Researchers want a standard CF40 port on an aluminium vacuum chamber, for instruments of their own. Aluminium is too soft for the knife edge that bites into the copper gasket, so the port is a separate part.

- Outer side: CF40, 70 mm across, six M6 bolts on 58.7 mm, copper gasket 48.15 mm across and 2 mm thick.
- Inner side: a flat, smooth seat in the chamber, 71 mm across, with a 35 mm hole. Six M6 threads on the same 58.7 mm circle are 16 mm deep, one of them at the top.
- The joint to the chamber must come apart without harm to the chamber's face.
- Pressure below 1e-5 mbar, wall at 120 °C, reactive precursor vapours inside.
- Users must be able to leak-test the copper joint.
- One per machine, 20 machines a year.

This flange seals in two ways: copper outside, rubber inside. It is 316L, which is hard enough to cut into copper and resists the vapours. I turn it with its knife edge and groove, make holes and slots on the mill, and electropolish it with the sealing faces masked.

The outer side follows CF40: 12.7 mm thick, a 48.3 mm recess for the gasket, and the knife's tip at 41.9 mm, 0.65 mm below the face. Two slots, 2 mm wide, lead test gas to the gasket's edge.

The back has a groove for an O-ring of 41 x 3 mm. At 2.25 mm deep it squeezes the cord by a quarter. With the groove here, the chamber needs only a flat seat. The groove ends at 49.9 mm, about 1 mm inside the bolt holes.

Six 6.7 mm holes go right through. The same long bolts press the copper and the O-ring together, and reach the chamber's threads. The 35 mm bore matches the chamber's, so there is no step between them.

The model, in CadQuery:

```python
"""Port flange."""

import math
import cadquery as cq

LEAD_IN = 0.5
CF_D, CF_T, CF_HOLE, CF_BOLTS, CF_RECESS, CF_KNIFE, CF_TIP, CF_FLOOR, CF_SLOT = 70, 12.7, 6.7, (6, 58.7), 48.3, 41.9, 0.65, 1.2, (2, 1)  # CF40
SIDE_BORE = 35
PORT_SEAL = (41, 3)  # ORING 41x3


def groove_sizes(inside, cord):
    """Outside, land and depth of the face groove that stretches this O-ring a little and squeezes it by a quarter."""
    land = round(1.02 * inside, 1)
    return round(land + 2.7 * cord, 1), land, 0.75 * cord


def knife_edge():
    """Radius and height of the knife's foot at the wall, of its tip, and of its inner foot."""
    tip, fall = CF_T - CF_TIP, (CF_RECESS - CF_KNIFE) / 2 * math.tan(math.radians(20))
    return [(CF_RECESS / 2, tip - fall), (CF_KNIFE / 2, tip), (CF_KNIFE / 2 - 0.2, CF_T - CF_FLOOR)]


def make_port_blank():
    blank = (
        cq.Workplane("XZ")
        .polyline([
            (0, 0),
            (CF_D / 2 - LEAD_IN, 0),
            (CF_D / 2, LEAD_IN),
            (CF_D / 2, CF_T),
            (CF_RECESS / 2, CF_T),
            *knife_edge(),
            (0, CF_T - CF_FLOOR),
        ])
        .close()
        .revolve(360, (0, 0, 0), (0, 1, 0))
    )
    width, depth = CF_SLOT
    start, end = CF_RECESS / 2 - 1, CF_D
    middle = (start + end) / 2
    slots = (
        cq.Workplane("XY", origin=(0, 0, CF_T - depth))
        .pushPoints([(0, middle), (0, -middle)])
        .rect(width, end - start)
        .extrude(depth)
    )
    count, bolt_circle = CF_BOLTS
    bolt_holes = (
        cq.Workplane("XY")
        .polarArray(bolt_circle / 2, 0, 360, count)
        .circle(CF_HOLE / 2)
        .extrude(CF_T)
    )
    return blank.cut(slots).cut(bolt_holes)


outside, land, depth = groove_sizes(*PORT_SEAL)
side_bore = cq.Workplane("XY").circle(SIDE_BORE / 2).extrude(CF_T)
seal_groove = cq.Workplane("XY").circle(outside / 2).circle(land / 2).extrude(depth)

result = make_port_blank().cut(side_bore).cut(seal_groove)
```
